- One of 152 thin ribs that form a springy honeycomb ring. The ring lies open as a dish and snaps shut round a ball of 80 to 120 mm.
- Root: swings 80 degrees on a round bead, 6 mm thick, whose centre is 18.6 mm from the ring's axis and 32.5 mm above the deck. A 1.2 mm web joins the bead to the hub. The sheet must go on without tools.
- Deck: the open sheet rests on it.
- Neighbours: heat-welded on both faces, in alternate rows, measured flat about 10 mm apart at the root and 12 mm at the tip, on a jig with 1.2 mm pins.
- Open ring: at most 450 mm across. All ribs together: under 100 g.
- It must bend easily across its face, keep its shape in its own plane, and spring back.
- Number: 340 a year. Dry rooms.

Limp one way and stiff the other means a wide strip of thin film. I take oriented polypropylene, 0.1 mm thick and 25 mm wide: it welds to itself, springs back and weighs about 0.4 g a sheet.

Seen from the side in the open ring, the strip is a quarter circle of 93 and 118 mm radius. It touches the deck at the bottom of its curve and ends 173 mm from the axis, so the ring is 346 mm across. Swung by 80 degrees, its inner edge leaves 76 mm across the middle and a 30 mm mouth, so an 80 mm ball is well enclosed.

A laser cuts it flat, with no mould or die. Its path is the drawn part unfolded, not the quarter circle: flat, the strip is about 178 mm long down its middle, and the zigzag draws it in to 166 mm in the open ring. It gets no set bends: the welds pull it into its zigzag, and its wish to be flat is the spring.

At the root a 6.4 mm keyhole opens through the end. Its mouth is about 5.2 mm wide, so it snaps over the bead, and it spreads by 80 degrees to clear the web. Fifteen notches in the outer edge fit the jig's pins.

The part in build123d (millimetres):

```python
"""Left sheet."""

import math
from build123d import *

CUT = Mode.SUBTRACT
SHEETS = 152
FILM = 0.1  # heat-sealable oriented PP, E = 2.5 GPa
WEDGE = 360 / SHEETS
ARC_IN, ARC_OUT, ARC_X, ARC_SPAN, ROOT_ANGLE = 93, 118, 80.5, 90, -38.5
ARC_MID = (ARC_IN + ARC_OUT) / 2
ROWS, FIN_ARC, BOND_ARC, NOTCH_D = 15, 6.5, 0.8, 1.2  # rows of welds; degrees of arc that a fin and a weld take; a notch marks each row
ROOT_BOND_ARC, BOND_TAPER = 2.4, 0.2  # toward the root the cells open less, and longer welds keep them as stiff
ROW_ARC = (ARC_SPAN - 2 * FIN_ARC + BOND_ARC) / (ROWS - 1)
PIVOT_ARC, BEAD_D, BEAD_PLAY, COLLAR_WEB = 2.6, 6, 0.2, 1.2
EYE_ARC = 86.8
EYE_R = 111
EYE_BARREL_D = 5.6
SWING = 80


def on_arc(angle, radius):
    """A point in a rib's plane, so many degrees along the sheet from its root."""
    a = math.radians(ROOT_ANGLE + angle)
    return Vector(ARC_X + radius * math.sin(a), 0, ARC_OUT - radius * math.cos(a))


def row_arc(row):
    return FIN_ARC + row * ROW_ARC - BOND_ARC / 2


PIVOT, EYE = on_arc(PIVOT_ARC, ARC_MID), on_arc(EYE_ARC, EYE_R)


def creases():
    """Each crease in the middle of a sheet's film: its two ends, and the normals of the faces before and after it.
    The sheet zigzags between its two neighbours; the two creases of a free face meet on the axis, so the face is flat."""
    apex = Vector(FILM / 2 / math.tan(math.radians(WEDGE / 2)), FILM / 2, 0)
    reach = (ARC_OUT - ARC_IN) / 2 + 1.5

    def lifted(point, far):
        return Vector(point.X, apex.Y + far * (point.X - apex.X) * math.tan(math.radians(WEDGE)), point.Z)

    lines = [[lifted(on_arc(-1, ARC_MID + s), 0) for s in (-reach, reach)]]
    for row in range(ROWS - 1):
        middle = row_arc(row) + ROW_ARC / 2
        half = (ROW_ARC - max(BOND_ARC, ROOT_BOND_ARC - BOND_TAPER * row)) / 2
        centre = on_arc(middle, ARC_MID)
        across = (on_arc(middle, ARC_OUT) - centre).normalized()
        for way in (-1, 1):
            point = on_arc(middle + way * half, ARC_MID)
            heading = (across + (point - centre) * (across.X / (centre.X - apex.X))).normalized()
            lines.append([lifted(point + heading * s, (row + (way > 0)) % 2) for s in (-reach, reach)])
    lines.append([lifted(on_arc(ARC_SPAN + 1, ARC_MID + s), 0) for s in (-reach, reach)])
    normals = [(a[1] - a[0]).cross(b[0] - a[0]).normalized() for a, b in zip(lines, lines[1:])]
    return list(zip(lines, [normals[0], *normals], [*normals, normals[-1]]))


def sheet_outline(eye):
    """The quarter circle that the open sheet shows from the side, with the keyhole that snaps over the collar's bead, and the notches that lie against the welding jig's pins."""
    with BuildSketch() as outline:
        with BuildLine():
            inner, outer = (CenterArc((ARC_X, ARC_OUT), r, 270 + ROOT_ANGLE, ARC_SPAN) for r in (ARC_IN, ARC_OUT))
            Line(inner @ 0, outer @ 0)
            Line(inner @ 1, outer @ 1)
        make_face()
        with Locations(*[(p.X, p.Z) for p in (on_arc(row_arc(row), ARC_OUT) for row in range(ROWS))]):
            Circle(NOTCH_D / 2, mode=CUT)
        with Locations((PIVOT.X, PIVOT.Z)):
            Circle(BEAD_D / 2 + BEAD_PLAY, mode=CUT)
            for angle in (180, 180 - SWING):
                Rectangle(2 * BEAD_D, COLLAR_WEB + 2 * BEAD_PLAY, rotation=angle, align=(Align.MIN, Align.CENTER), mode=CUT)
            mouth = [Vector(-2 * BEAD_D, 0).rotate(Axis.Z, -angle) for angle in (SWING, 0)]
            Polygon((0, 0), *mouth, align=None, mode=CUT)
        if eye:
            with Locations((EYE.X, EYE.Z)):
                Circle(EYE_BARREL_D / 2 + 0.1, mode=CUT)
    return outline.sketch


left = True
eye = False

# The sheet is flat film and has no set: the ring bends it, by 1 to 2 % of strain when open, and every cell draws the ring shut.
# It is drawn as it sits in the open ring, with sharp creases for its S-bends
sections = []
for (a, b), before, after in creases():
    mitre = (before + after) * (FILM / 2 / (1 + before.dot(after)))
    sections.append(Face(Wire.make_polygon([a - mitre, b - mitre, b + mitre, a + mitre])))
outline = Plane.XZ * sheet_outline(eye)
with BuildPart() as part:
    loft(sections, ruled=True)
    extrude(outline, amount=10, both=True, mode=Mode.INTERSECT)
    if not left:
        mirror(about=Plane.XZ, mode=Mode.REPLACE)

result = part.part
```
